Each arm turns on a vertical joint, and this plate is the first piece on it. Its origin is the joint's axis, at the output face.

- **Output:** 76 mm across, twelve M4 threads on a 57 mm circle, and a spigot 39.95 mm across and 3.5 mm high.
- **Upright cheek:** stands against the plate's edge at x = -51 mm. Its M6 holes are at y = -76, -42, -8 and 24 mm, its 8 mm pin holes at y = -59 and 8 mm, all 10 mm up.
- **Cover:** two feet at x = ±22, y = -72 mm, 20 mm up, held by M5 screws.
- **Shoulder axis:** at y = 110 mm, 74 mm up. An arm cover of 81 mm radius turns about it.

The shoulder puts in 184 N m at its current limit, plus 170 N of weight. The right arm mirrors the left, and we want one spare for both. Six a year.

The moment at the joint is 184 + 170 × 0.11 = 203 N m. Spread over twelve M4 screws on a 57 mm circle, the worst one carries about 4 × 203 / (12 × 0.057) = 1.2 kN, which M4 takes easily.

The plate is milled from 7075-T6, because threads and pins in its edge carry the whole arm. Two 8 mm pins, 67 mm apart, take the moment in shear at about 3.2 kN each, so the four M6 screws only clamp.

At 20 mm thick it meets the cover's feet, and the edge holes lie exactly at mid-thickness. Turned over, the same piece fits the right arm.

The outline is 87 × 122 mm. It ends at y = 34 mm, where its upper corner stays 12 mm clear of the turning arm cover. A 40 mm bore centres it on the spigot.

CAD program (FreeCAD, mm):

```python
"""Turret base. Drawn for the left arm; the right arm's is the same piece turned over."""

import math
import FreeCAD as App
import Part
from FreeCAD import Vector

X, Z = Vector(1, 0, 0), Vector(0, 0, 1)
CLEAR = {2: 2.4, 2.5: 2.9, 3: 3.4, 4: 4.5, 5: 5.5, 6: 6.6, 8: 9}  # clearance holes, ISO 273


def polar(r, degrees):
    return r * math.cos(math.radians(degrees)), r * math.sin(math.radians(degrees))


def ring(d, count, start=0):
    return [polar(d / 2, start + 360 * k / count) for k in range(count)]


SWING_X, SWING_Y = 272, 65
TURRET_POSTS = [(SWING_X + k * 22, SWING_Y - 72) for k in (1, -1)]
TURRET_T = 20

# the elbow's hollow strain wave unit
SHAFT = 35
OUT_PCD = 57
SCREW = 4
PILOT = SHAFT + 5
OUT_SCREWS = ring(OUT_PCD, 12)

CHEEK_T = 10
SHOULDER_OUT_X = 221
TURRET_BOLTS, TURRET_PINS = (-76, -42, -8, 24), (-59, 8)
PIN_D, PIN_L = 8, 24  # spring pins, ISO 8752: they locate the links and take their moments in shear


def lead_in(d, start, end):
    """A bore with a chamfer at each mouth."""
    low, high = sorted((start, end))
    corners = [(0, low), (d / 2 + 0.3, low), (d / 2, low + 0.3), (d / 2, high - 0.3), (d / 2 + 0.3, high), (0, high)]
    profile = Part.makePolygon([Vector(r, 0, z) for r, z in corners + corners[:1]])
    return Part.Face(profile).revolve(Vector(0, 0, 0), Z, 360)


edge = SHOULDER_OUT_X - SWING_X
base = Part.makeBox(36 - edge, 34 + 88, TURRET_T, Vector(edge, -88, 0))
for x, y, r in [(edge, -88, 3), (36, -88, 10), (36, 34, 34), (edge, 34, 3)]:
    corner = Vector(x, y, TURRET_T / 2)
    base = base.makeFillet(r, [e for e in base.Edges if (e.CenterOfMass - corner).Length < 0.01])

holes = [lead_in(PILOT, 0, TURRET_T)]
holes += [Part.makeCylinder(CLEAR[SCREW] / 2, TURRET_T, Vector(x, y, 0)) for x, y in OUT_SCREWS]
holes += [Part.makeCylinder(5 / 2, TURRET_T, Vector(x - SWING_X, y - SWING_Y, 0)) for x, y in TURRET_POSTS]
holes += [Part.makeCylinder(6 / 2, 14, Vector(edge, y, TURRET_T / 2), X) for y in TURRET_BOLTS]
holes += [Part.makeCylinder(PIN_D / 2, PIN_L - CHEEK_T + 3, Vector(edge, y, TURRET_T / 2), X) for y in TURRET_PINS]

result = base.cut(holes)
Part.show(result)
```
